Eight of these, stacked by children, form the tower that carries the reading head of a coding station; that makes 160,000 a year. From the middle of its lower rim, each brick sits on four studs at x and y = ±8 mm, 10.4 mm across and 2.4 mm high, and offers the same four studs to the next brick or the head at 16 mm height, while the lowest brick has a board's edge 16.1 mm in front of its axis. The stack carries 100 N straight down when a child leans on the head, and each joint should hold until a straight pull of about 20 N, so that a knocked tower comes apart and can be rebuilt by hand.

A joint that holds 20 N yet parts by hand comes from a light pinch, not a latch. A 12.28 mm tube in the middle and eight ribs on the walls squeeze the four studs with 0.05 mm interference on the diameter. A 0.3 mm lead-in starts the stud. The 20 N is an estimate, and it needs moulds tuned to 0.01 mm.

I mould the brick in ABS, 31.8 mm square, which clears the board's edge by 0.2 mm. Walls and deck are 1.5 mm. The 100 N goes down the outer walls: about 109 mm × 1.5 mm gives 0.6 N/mm², so nothing needs thickening for it.

The tube ends 0.2 mm short of the rim, so bricks stack rim on deck and keep the 16 mm step. The ribs are straight where they grip and drafted above. Ring studs keep the plastic thin.

The part in CadQuery (millimetres):

```python
"""Brick."""

import math
import cadquery as cq

PITCH = 16
GAP = 0.2  # every outline is this much under its grid size
CORNER_R = (PITCH - GAP) / 2
BRICK_H = 16
EDGE_R = 0.6
STUD_D = 10.4
STUD_BORE = 8.2
STUD_H = 2.4
STUD_EDGE_R = 0.3
EASE = 0.15  # broken edges
DRAFT = 0.5  # the upright faces of bricks, plates and tiles lean by this
SLOPE = math.tan(math.radians(DRAFT))
WALL = 1.5
RIB = 1.1
GRIP = 0.05  # interference on a stud's diameter; it needs studs, ribs and tubes tuned in their tools to 0.01
GRIP_Z = 0.2  # tubes and ribs end this far above the rim
LEAD_IN = 0.3
ROOT_R = 0.4  # inside corners
TUBE_D = PITCH * math.sqrt(2) - STUD_D  # before its grip


def outline(columns, rows, inset=0):
    """Plan of a block on the stud grid: a rounded rectangle."""
    width, length, radius = columns * PITCH - GAP - 2 * inset, rows * PITCH - GAP - 2 * inset, CORNER_R - inset
    return cq.Sketch().rect(width, length).vertices().fillet(radius).reset()


def stud_grid(columns, rows, z):
    return (
        cq.Workplane("XY", origin=(0, 0, z))
        .rarray(PITCH, PITCH, columns, rows)
        .circle(STUD_D / 2)
        .circle(STUD_BORE / 2)
        .extrude(STUD_H)
        .faces(">Z")
        .edges(cq.selectors.RadiusNthSelector(1))
        .fillet(STUD_EDGE_R)
        .faces(">Z")
        .edges(cq.selectors.RadiusNthSelector(0))
        .chamfer(EASE)
    )


def grip_post(diameter, top):
    """The outside of a tube between studs, with a lead-in; the draft tightens it as a stud goes in."""
    r = diameter / 2
    root = r + (top - ROOT_R - GRIP_Z - LEAD_IN) * SLOPE
    sag = ROOT_R * (1 - math.sqrt(0.5))
    return (
        cq.Workplane("XZ")
        .moveTo(0, top)
        .lineTo(0, GRIP_Z)
        .lineTo(r - LEAD_IN, GRIP_Z)
        .lineTo(r, GRIP_Z + LEAD_IN)
        .lineTo(root, top - ROOT_R)
        .threePointArc((root + sag, top - sag), (root + ROOT_R, top))
        .close()
        .revolve(360, (0, 0), (0, 1))
    )


def hollow(plan, depth):
    """The room that a core leaves: drafted, and rounded at its end."""
    return cq.Workplane("XY").placeSketch(plan).extrude(depth, taper=DRAFT).faces(">Z").edges().fillet(ROOT_R)


def grip_rib(grip, top):
    """A rib from the wall at +x to the stud at the origin."""
    tip, root = (STUD_D - grip) / 2, CORNER_R - WALL / 2
    spread = 2 * (top - STUD_H) * SLOPE
    section = cq.Workplane("XY", origin=((tip + root) / 2, 0, STUD_H)).rect(root - tip, RIB)
    upper = (
        section.workplane(offset=top - STUD_H)
        .rect(root - tip + spread, RIB + spread)
        .loft(ruled=True, combine=False)
    )
    lower = (
        cq.Workplane("XY", origin=((tip + root) / 2, 0, GRIP_Z))
        .rect(root - tip, RIB)
        .extrude(STUD_H - GRIP_Z)
    )
    return lower.union(upper).faces("<Z").edges("<X").chamfer(LEAD_IN)


def rib_places(columns, rows):
    """One place wherever a stud faces a wall."""
    xs = [(k - (columns - 1) / 2) * PITCH for k in range(columns)]
    ys = [(k - (rows - 1) / 2) * PITCH for k in range(rows)]
    return [((xs[-1], y), 0) for y in ys] + [((x, ys[-1]), 90) for x in xs] + [((xs[0], y), 180) for y in ys] + [((x, ys[0]), 270) for x in xs]


columns = 2
rows = 2
height = BRICK_H
deck = WALL
edge = EDGE_R
grip = GRIP

ceiling = height - deck
post = grip_post(TUBE_D + grip, ceiling)
bore = hollow(cq.Sketch().circle((TUBE_D + grip - 2 * RIB) / 2), ceiling)
rib = grip_rib(grip, ceiling)

body = (
    cq.Workplane("XY")
    .placeSketch(outline(columns, rows))
    .extrude(height, taper=DRAFT)
    .faces(">Z")
    .edges()
    .fillet(edge)
    .cut(hollow(outline(columns, rows, WALL), ceiling))
)
for (x, y), angle in rib_places(columns, rows):
    body = body.union(rib.rotate((0, 0, 0), (0, 0, 1), angle).translate((x, y, 0)))
body = body.union(post).cut(bore)

result = body.union(stud_grid(columns, rows, height))
```
